Between the copper of a 320 V motor winding and the steel on three sides of its slot stands one insulating part, 108,000 of them a year. The slot runs straight through 47.8 mm of sheets; measured from the motor's axis it reaches from 29.6 to 36.8 mm, widening from 6.0 to 8.5 mm, with corners of 0.3 mm radius at the narrow end and 1 mm at the floor. Wires are pushed in from the narrow end and turn toward the next slot 2.7 mm beyond the sheets. Once they are in, a wedge of folded 0.25 mm film covers the steel at the narrow end; its legs reach inside the liner to 32.2 mm from the axis. The winding may reach 155 °C, and resin later soaks the slot.

Every tenth of a millimetre here is taken from copper, so the liner is a thin film: 0.25 mm of PET faced with aramid, rated for 180 °C. A steel-rule die cuts the strip, and it is folded hot so that it keeps its shape while the wires go in.

It is a U with its back on the slot's floor and its open side toward the wires. The outer folds have the floor's 1 mm radius, so it lies flat in the corners. The legs end 29.9 mm from the axis, just where the slot's small corner radii begin, and the wedge laps them by 2.3 mm, so no steel is left bare to the wires.

The danger is at the ends, where wires bend over the steel's sharp edge. The liner is 52.8 mm long and stands out 2.5 mm at each end, almost to where the wires turn.

The model, in FreeCAD:

```python
"""Slot liner."""

import math
import FreeCAD as App
import Part
from FreeCAD import Vector

STACK_L = 50.8
END_PLATE_T = 1.5
IRON_L = STACK_L - 2 * END_PLATE_T
SLOTS = 18
SLOT_ANGLE = 360 / SLOTS
TOOTH_W = 4.4
SLOT_TOP = 29.6
SLOT_FLOOR = 36.8
SLOT_TOP_R = 0.3
SLOT_R = 1
LINER_T, CUFF = 0.25, 2.5
LINER = (SLOT_FLOOR, SLOT_TOP + SLOT_TOP_R, 0, SLOT_R)


def slope(degrees):
    return math.tan(math.radians(degrees))


def slot_half(reach, inset):
    """Half the width of the slot that lies along x, between parallel teeth."""
    return reach * slope(SLOT_ANGLE / 2) - (TOOTH_W / 2 + inset) / math.cos(math.radians(SLOT_ANGLE / 2))


def slot_prism(near, far, inset, far_r):
    """The slot between two radii, so far inside the teeth, with the corners at the far end rounded."""
    half_l = IRON_L / 2 + CUFF
    points = [Vector(reach, side * slot_half(reach, inset), -half_l)
              for reach, side in ((near, -1), (far, -1), (far, 1), (near, 1))]
    face = Part.Face(Part.makePolygon(points + points[:1]))
    prism = face.extrude(Vector(0, 0, 2 * half_l))
    corners = [e for e in prism.Edges
               if abs(e.CenterOfMass.x - far) < 1e-6 and abs(e.CenterOfMass.z) < 1e-6]
    return prism.makeFillet(far_r, corners)


def slot_film(back, tip, inset, radius):
    """A strip folded to a U in the slot along x; z = 0 is the middle of the stack."""
    outer = slot_prism(tip, back, inset, radius)
    inner = slot_prism(tip, back - LINER_T, inset + LINER_T, radius - LINER_T)
    return outer.cut(inner)


result = slot_film(*LINER)
Part.show(result)
```
